- This part joins a front and a rear post near their tops, on one side of a bench robot, and holds the side cover and the top of its window.
- Datum: the front post's back face, on the posts' middle plane, at the height of the screws.
- The posts are 50.8 mm square, with 609.3 mm between their facing sides. Through each come two M6 screws, 16.5 mm either side of the middle plane, reaching 9.2 mm past the post.
- The cover lies flat against this part and the rear edge of the front post's outer face, 25.4 mm out. It bulges clear of the rear post. Its M4 screws come in at the datum height, 71.1 and 471.1 mm from the front post, and reach 11.1 mm deep.
- On the inner side, moving arms come to 28.2 mm from the middle plane at this part's height.
- Load: two arm drives of 120 N each, so at most 240 N from post to post, either way.
- 600 a year, for left and right. Indoors, wiped with ethanol.

The load is slight: 240 N on 50.8 x 25.4 mm is 0.2 MPa. The screws shape this bar. Two enter each end and two enter the side, so it is solid 6061-T6 flat bar, sawn to 609.3 mm, drilled, tapped and powder coated.

The 50.8 mm width brings the outer face level with the posts, so the cover lies flat on the bar and the front post. On the inner side it leaves 2.8 mm to the passing arms. A height of 25.4 mm keeps 9.7 mm of metal above and below each M6 thread. The end threads are drilled 12.7 mm deep for the 9.2 mm that the screws reach.

The cover's M4 threads are repeated on the opposite side face. The bar can then go on the left or the right with either face out. One pair would also do for both sides, with the bar rolled half a turn about its length, since all its holes are at mid-height.

CAD program (build123d, mm):

```python
"""Tie, drawn at its height and depth in the robot: the brief's datum is at (0, -271.1, 797), with y to the back and z up."""

from typing import NamedTuple
from build123d import *

RIGHT = (1, 0, 0)
FRONT = (0, -1, 0)
BACK = (0, 1, 0)
PITCH = {3: 0.5, 4: 0.7, 5: 0.8, 6: 1, 8: 1.25}
BUTTON = "ISO7380"
SUNK = "ISO10642"
SET = "ISO4026"


class Screws(NamedTuple):
    """A hole series: like screws, and the seats of their heads."""
    kind: str
    d: int
    length: float
    seats: list

    def on(self, *places):
        return self._replace(seats=[place * seat for place in places for seat in self.seats])


def pair(half, about=0):
    return (about - half, about + half)


def facing(way, at, x_dir=None):
    return Location(Plane(at, x_dir or (BACK if way[0] else RIGHT), way))


def seats(way, *xyz):
    xs, ys, zs = (v if isinstance(v, tuple) else (v,) for v in xyz)
    return [facing(way, (x, y, z)) for x in xs for y in ys for z in zs]


HERE, HALF_TURN = Location(), Rot(0, 0, 180)
PLATE = 12.7
SHEET = 1.9
BAR = 50.8
BASE_Z = 25
BASE_H = 88.9
DECK_LOW = BASE_Z + BASE_H
DECK_Z = DECK_LOW + PLATE
DECK_X = 816
DECK_BACK = 389
POST_X, FRONT_POST_Y, REAR_POST_Y = DECK_X - BAR / 2, -296.5, DECK_BACK - BAR / 2
TIE_Z = 797
TIE_H = 25.4
FRONT_TIE_BOLTS, REAR_TIE_BOLTS = (Screws(SUNK, 6, 60, seats(way, pair(16.5), way[1] * BAR / 2, TIE_Z - DECK_Z)) for way in (FRONT, BACK))
TIE_ENDS = (FRONT_POST_Y + BAR / 2, REAR_POST_Y - BAR / 2)
SKIN = 4
SIDE_PANE = 3
WINDOW_X = DECK_X + SKIN
WINDOW_SCREWS = Screws(BUTTON, 4, 20, seats(RIGHT, WINDOW_X + SIDE_PANE + SHEET, pair(200), (DECK_Z - PLATE / 2, TIE_Z)))


def block(x, y, z, mode=Mode.ADD):
    with Locations((min(x), min(y), min(z))):
        Box(*(abs(b - a) for a, b in (x, y, z)), align=Align.MIN, mode=mode)


def rod(d, span, places=(HERE,), mode=Mode.ADD):
    with Locations(*[place * Pos(0, 0, sum(span) / 2) for place in places]):
        Cylinder(d / 2, abs(span[1] - span[0]), mode=mode)


def bore(d, span, places=(HERE,)):
    rod(d, span, places, Mode.SUBTRACT)


def tap(*series):
    for s in series:
        bore(s.d, (-s.length - 3.5 * PITCH[s.d], 10 * (s.kind == SET)), s.seats)


with BuildPart() as tie:
    block(pair(BAR / 2), TIE_ENDS, pair(TIE_H / 2, TIE_Z))
    tap(FRONT_TIE_BOLTS.on(Pos(0, FRONT_POST_Y, DECK_Z)), REAR_TIE_BOLTS.on(Pos(0, REAR_POST_Y, DECK_Z)), WINDOW_SCREWS.on(Pos(-POST_X, 0), Pos(POST_X, 0) * HALF_TURN))

result = tie.part
```
